- Inner end wall of a robot's drive wheel with a motor inside. It turns with the wheel and holds the inner bearing.
- z runs outward along the axle from the wheel's reference plane.
- Drum: open end at z = 4, bore 106 mm, six M3 threads on a 114 mm circle, 121.4 mm across its ribs.
- Bearing 15 × 32 × 9 from z = -3 to 6; its outer ring turns. A spring in the wheel draws the cover outward against it with 80 N.
- Sensor ring: bore 40.1, chamfered 0.8 mm at the seated end, outside 50 mm, to be centred and seated at z = 4.
- The fixed frame begins at z = -6.
- Magnets in the drum clear the windings by only 0.5 mm.
- Radial load: a third of the wheel's 172 N, so 58 N; allow three times that on sills.
- 4,000 a year.

The 0.5 mm magnet gap sets the accuracy: bearing and drum must share one axis. Cut from bar, a thin 122 mm disc with a tall boss would be mostly chips, so it is die-cast in A380, and only the fits and screw holes are machined.

The bearing seat, 31.98 mm, and a pilot of 105.94 mm that enters the drum by 2.5 mm are turned in one chucking. The seat is tight because the outer ring turns under load. A lip at its inner end, at z = -3, takes the spring's 80 N.

The wall is 3 mm thick, which suits casting and is ample for 174 N. A 40 mm boss surrounds the bearing; its outside also centres the sensor ring. The boss ends at z = -5 and so turns 1 mm clear of the frame.

Six 3.4 mm holes take the screws. A black e-coat covers the casting.

The part in FreeCAD (millimetres):

```python
"""Wheel cover."""

import math
import FreeCAD as App
import Part
from FreeCAD import Vector

LEAD_IN = 0.5
YOKE_D = 106
HUB_BOSS = 40
HUB_PCD = 114
HUB_SCREWS = 6
COVER_D = 122
COVER_FACE = 4
DRUM_WALL = 3
WHEEL_BEARING, BEARING_AT = (15, 32, 9), (-3, 31)  # 6002-2RS


def polar(r, degrees):
    return r * math.cos(math.radians(degrees)), r * math.sin(math.radians(degrees))


def rounded(points):
    """A closed outline in XZ through (x, z) or (x, z, corner radius)."""
    corners = [Vector(p[0], 0, p[1]) for p in points]
    bends = []
    for i, p in enumerate(points):
        corner = corners[i]
        if len(p) == 2:
            bends.append((corner,))
            continue
        r = p[2]
        before = (corners[i - 1] - corner).normalize()
        after = (corners[(i + 1) % len(corners)] - corner).normalize()
        half = before.getAngle(after) / 2
        setback = r / math.tan(half)
        middle = corner + (before + after).normalize() * (r / math.sin(half) - r)
        bends.append((corner + before * setback, middle, corner + after * setback))
    edges = []
    for i, bend in enumerate(bends):
        edges.append(Part.LineSegment(bends[i - 1][-1], bend[0]).toShape())
        if len(bend) == 3:
            edges.append(Part.Arc(*bend).toShape())
    return Part.Face(Part.Wire(edges))


HUB_SPOTS = [polar(HUB_PCD / 2, 360 * k / HUB_SCREWS) for k in range(HUB_SCREWS)]
INNER_SEAT = (BEARING_AT[0], BEARING_AT[0] + WHEEL_BEARING[2])
COVER_PILOT, GATE_FLAT = (YOKE_D - 0.06, 2.5), 0.3
SEAT_D = WHEEL_BEARING[1] - 0.02

back, seat, boss, pilot, (z0, z1) = COVER_FACE - DRUM_WALL, SEAT_D / 2, HUB_BOSS / 2, COVER_PILOT[0] / 2, INNER_SEAT
top = COVER_FACE + COVER_PILOT[1]

profile = rounded([
    (11.1, z0 - 2), (boss - 0.4, z0 - 2, 1), (boss, back, 1), (COVER_D / 2, back), (COVER_D / 2, COVER_FACE),
    (pilot, COVER_FACE), (pilot, top - LEAD_IN), (pilot - LEAD_IN, top), (pilot - 2.4, top),
    (pilot - 2.6, COVER_FACE, 0.8), (boss, COVER_FACE, 0.8), (boss - 0.1, z1), (seat + LEAD_IN, z1),
    (seat, z1 - LEAD_IN), (seat, z0), (13.5, z0), (13.4, z0 - 0.5), (11.2, z0 - 0.5),
])
cover = profile.revolve(Vector(0, 0, 0), Vector(0, 0, 1), 360)

gate = Part.makeBox(20, COVER_D / 2, DRUM_WALL + 2, Vector(-10, COVER_D / 2 - GATE_FLAT, back - 1))
screws = [Part.makeCylinder(3.4 / 2, COVER_FACE + 1, Vector(x, y, 0)) for x, y in HUB_SPOTS]
cover = cover.cut([gate] + screws)

result = cover
Part.show(result)
```
